A 13 g battery lies loose on the deck of a small quadcopter, under a removable canopy. This pad keeps it down. Datum: deck surface, z up, mm.
- Canopy: roof underside at z 10.6, falling gently to z 10.3 at the tail end of the channel; the pad is glued there in a fenced channel, 6 wide and 22 long.
- Battery: top face at z 6 when seated. It slides in from the tail end of the channel, lifted by 1.2 over a catch, and then drops.
- Hold-down force: at least 2.5 N, which is 20 times the battery's weight, but light enough for one finger to push the battery in.
- The battery's front edge must not catch on the pad or peel it off.
- Dry use, 5 to 35 °C; 100,000 a year.

The channel gives width and length, so height and side shape are what is left to choose. EVA sponge 6.3 mm high would hang to z 4.3. The battery's top at z 6 squeezes it by 1.7 mm, or 27%. At about 50 kPa the flat part, 13 × 6 mm, presses with 3.9 N.

A square end would stop the incoming battery, whose top is at z 7.2 while it is lifted. So the tail end is only 2.5 mm high, its underside at z 7.8, and a 9 mm ramp leads down from there to full height.

The pad is die-cut to its side view from plain sheet 6 mm thick and glued in on edge. The ramp then comes from the cut and needs no second operation.

CAD program (CadQuery, mm):

```python
"""Battery pad. Cut to its side view, so that the battery's nose meets a ramp.

Drawn on its side: x runs toward the tail, y down from the glued face at the canopy's roof, z across the channel.
"""

import cadquery as cq

CELL_PAD_W, CELL_PAD_L, CELL_PAD_H, CELL_PAD_RAMP, CELL_PAD_HEEL = 6, 22, 6.3, 9, 2.5  # squeezed by 27%
PAD_CORNER = 1
CELL_PAD_OUTLINE = [(0, 0), (CELL_PAD_L, 0), (CELL_PAD_L, CELL_PAD_HEEL), (CELL_PAD_L - CELL_PAD_RAMP, CELL_PAD_H), (0, CELL_PAD_H)]

pad = (
    cq.Workplane("XY")
    .polyline(CELL_PAD_OUTLINE)
    .close()
    .extrude(CELL_PAD_W)
    .edges("|Z")
    .fillet(PAD_CORNER / 2)
)

result = pad
```
